Two hinge pins a year, one for each elbow of a greeter robot. The elbow bends from 0 to 120 degrees at up to 90 degrees a second, many times a day, and gets no oil after assembly.

Measured from the joint's middle along the hinge axis, the upper arm's aluminium tongue fills 4 mm each way; its hole will be reamed to suit your pin. The forearm's fork has a sintered bronze bush on each side, bore 8.00, from 4.1 to 12.1 mm. A lever plate surrounds the end of one bush, and nothing may stand out past the bushes.

A pupil pulling the hand sideways brings 20.8 N m across the joint, trying to tip the pin in its bushes.

With no room for a head or clips, the pin has to be held in the middle. I press it into the tongue, whose hole is reamed 0.02 mm smaller, and let both ends turn in the bronze.

The running fit sets the diameter at 7.96, which leaves 0.04 mm in the bushes. The same diameter runs from end to end, so the pin is parted from hardened shafting and ground in one pass. At 24 mm it ends 0.1 mm inside each bush. The ends have 0.5 mm chamfers to start the press.

The sideways pull puts 20.8 / 0.0162 = 1.28 kN on each bush. At the tongue's face that bends the pin by 5.3 N m, or 106 MPa, far below what this steel bears. Its hardness is there for wear against the bronze.

The part in build123d (millimetres):

```python
"""Elbow pin, along z from one end; the joint's middle is at z = 12. Pressed through the tongue."""

from build123d import *

E_CLIP = (6, 0.75, 0.7, 12)  # DIN 6799: groove, its width, the clip's thickness and outside
LEAD_IN = 0.5
RUN = 0.04  # a sintered bush is sold oversize, and has an H7 bore once pressed into an H7 seat; its journal is ground this much smaller
ELBOW_PIN = (8 - RUN, 24)


def grooved(d, starts):
    """Points of a half section that rises along a shaft, past the grooves of E-clips."""
    groove, wide = E_CLIP[:2]
    return [point for z in starts for point in ((d, z), (groove, z), (groove, z + wide), (d, z + wide))]


def turned(*profile):
    """Revolves a half section, given as (diameter, z), about z."""
    with BuildSketch(Plane.XZ.rotated((0, 0, 30))) as section:
        Polygon(*[(d / 2, z) for d, z in profile], align=None)
    revolve(section.sketch, Axis.Z)


def plain_pin(d, length, grooves=()):
    c = LEAD_IN
    with BuildPart() as pin:
        turned((0, 0), (d - 2 * c, 0), (d, c), *grooved(d, grooves), (d, length - c), (d - 2 * c, length), (0, length))
    return pin.part


result = plain_pin(*ELBOW_PIN)
```
